- Front wheel of a rubber track on a dredging robot; the belt turns round it, and it keeps the belt in line.
- The belt's inside runs at a radius of 95 mm. Its guide lugs stand 42 mm apart and 17 mm high, with windows 23 mm wide between them.
- The wheel turns on a fixed axle with two 6204 bearings (20 × 47 × 14), whose inner rings sit against a collar 17 mm wide, centred on the wheel.
- Outside each bearing goes a mud seal, 28 × 47 × 8.
- Fixed discs, 55 mm across, cover both ends; their inner faces are 64 mm apart.
- Load: up to 9.3 kN radially when reversing at full torque; about 24 rpm.
- It works under water in sand and must run in oil that can be filled with the wheel assembled.
- 120 a year; weight matters.

The belt fixes the rim: 190 mm across and 40 wide, which leaves 1 mm to the lugs on each side and bridges the 23 mm windows. I turn the wheel in one piece from C45, so rim and bearing seats share an axis.

The hub is 62 wide, 1 mm clear of each disc. Each seat is 22.5 deep: 14 for the bearing, 8 for the seal and 0.5 between them. The seats are 0.016 under 47, for a light press. Each bearing takes 4.65 kN, below its static rating of about 6.6.

A solid disc is heavy, so six 44 mm holes on a 124 circle take out 6 × 1,521 × 40 mm³, or 2.9 kg. They leave 11 mm of rim. Between two of them an 8 mm oil way runs from the tread to the bore, tapped M10 × 1 for a plug sunk below the surface, where the belt can't touch it.

The part in build123d (millimetres):

```python
"""Idler."""

import math
from collections import namedtuple
from build123d import *

def polar(r, angle):
    return r * math.cos(math.radians(angle)), r * math.sin(math.radians(angle))


def ring(pcd, count, first=0):
    return [polar(pcd / 2, first + 360 * k / count) for k in range(count)]


def level(z, way=1):
    """A face at height z that looks up, or down for way = -1."""
    return Plane((0, 0, z), (1, 0, 0), (0, 0, way))


Thread = namedtuple("Thread", "d pitch core")
M10F = Thread(10, 1, 9)
Holes = namedtuple("Holes", "face points size depth kind", defaults=["through"])
TAP_RUN_OUT = 3  # pitches of core hole under a blind thread
DRILL_POINT = 0.3  # length of a 118 degree point, as a part of the diameter
LEAD_IN = 0.5
SEAT_GRIP = 0.016
SIDES = (-1, 1)  # lower and upper end of the hub, along z
Bearing = namedtuple("Bearing", "bore outside width")
B6204 = Bearing(20, 47, 14)
WHEEL_SEAL = Bearing(28, 47, 8)
PLUG_L, PLUG_SINK = 8, 2  # taper plugs to DIN 906, sunk under the face
WHEEL_R = 95
RIM_W = 40
HUB_D = 62
HUB_W = 62
WHEEL_BEARING_Z = HUB_W / 2 - WHEEL_SEAL.width - LEAD_IN - B6204.width
OIL_WAY_D = 8
OIL_WAY_ANGLE = 30
WHEEL_BORE = 41


def oil_way(rim_d):
    """A wheel is filled with oil through its tread, under a taper plug of its own."""
    face = Plane((*polar(rim_d / 2, OIL_WAY_ANGLE), 0), (0, 0, 1), (*polar(1, OIL_WAY_ANGLE), 0))
    return [Holes(face, [(0, 0)], M10F, PLUG_SINK + PLUG_L + 2, "blind"), Holes(face, [(0, 0)], OIL_WAY_D, (rim_d - WHEEL_BORE) / 2 + 1)]


IDLER_OIL_WAY = oil_way(2 * WHEEL_R)
IDLER_HOLES = Holes(level(RIM_W / 2), ring(124, 6), 44, RIM_W + 1, "flat")
UP, DOWN = (Align.CENTER, Align.CENTER, Align.MIN), (Align.CENTER, Align.CENTER, Align.MAX)


def step(d, z0, z1, at=(0, 0), mode=Mode.ADD):
    """A round step along z."""
    with Locations((*at, z0)):
        Cylinder(d / 2, z1 - z0, align=UP, mode=mode)


def bore(d, z0, z1, at=(0, 0)):
    step(d, z0, z1, at, Mode.SUBTRACT)


def lead_in(part, *rims, size=LEAD_IN):
    """Chamfers the round edges about z that are given as (diameter, z)."""
    circles = [e for e in part.edges().filter_by(GeomType.CIRCLE) if math.hypot(e.arc_center.X, e.arc_center.Y) < 0.001]
    chamfer([e for e in circles for d, z in rims if abs(2 * e.radius - d) < 0.001 and abs(e.arc_center.Z - z) < 0.001], size)


def drill(*tables):
    for face, points, size, depth, kind in tables:
        with Locations(face), Locations(*points):
            tapped = isinstance(size, Thread)
            Cylinder((size.d if tapped else size) / 2, depth, align=DOWN, mode=Mode.SUBTRACT)
            if kind == "blind":
                r, floor = (size.core / 2, depth + TAP_RUN_OUT * size.pitch) if tapped else (size / 2, depth)
                Cylinder(r, floor, align=DOWN, mode=Mode.SUBTRACT)
                with Locations((0, 0, -floor)):
                    Cone(0, r, 2 * r * DRILL_POINT, align=DOWN, mode=Mode.SUBTRACT)


def wheel(rim_d, *holes):
    """The rim runs between the track's guide lugs and bridges its windows; the hub holds two 6204 bearings in oil, behind two seals."""
    end, seat, seat_d = HUB_W / 2, WHEEL_BEARING_Z, B6204.outside - SEAT_GRIP
    with BuildPart() as part:
        step(HUB_D, -end, end)
        step(rim_d, -RIM_W / 2, RIM_W / 2)
        bore(WHEEL_BORE, -end, end)
        bore(seat_d, seat, end)
        bore(seat_d, -end, -seat)
        lead_in(part, (rim_d, RIM_W / 2), (rim_d, -RIM_W / 2), size=2)
        lead_in(part, *[(d, s * end) for d in (HUB_D, seat_d) for s in SIDES])
        drill(*holes)
    return part.part


result = wheel(2 * WHEEL_R, IDLER_HOLES, *IDLER_OIL_WAY)
```
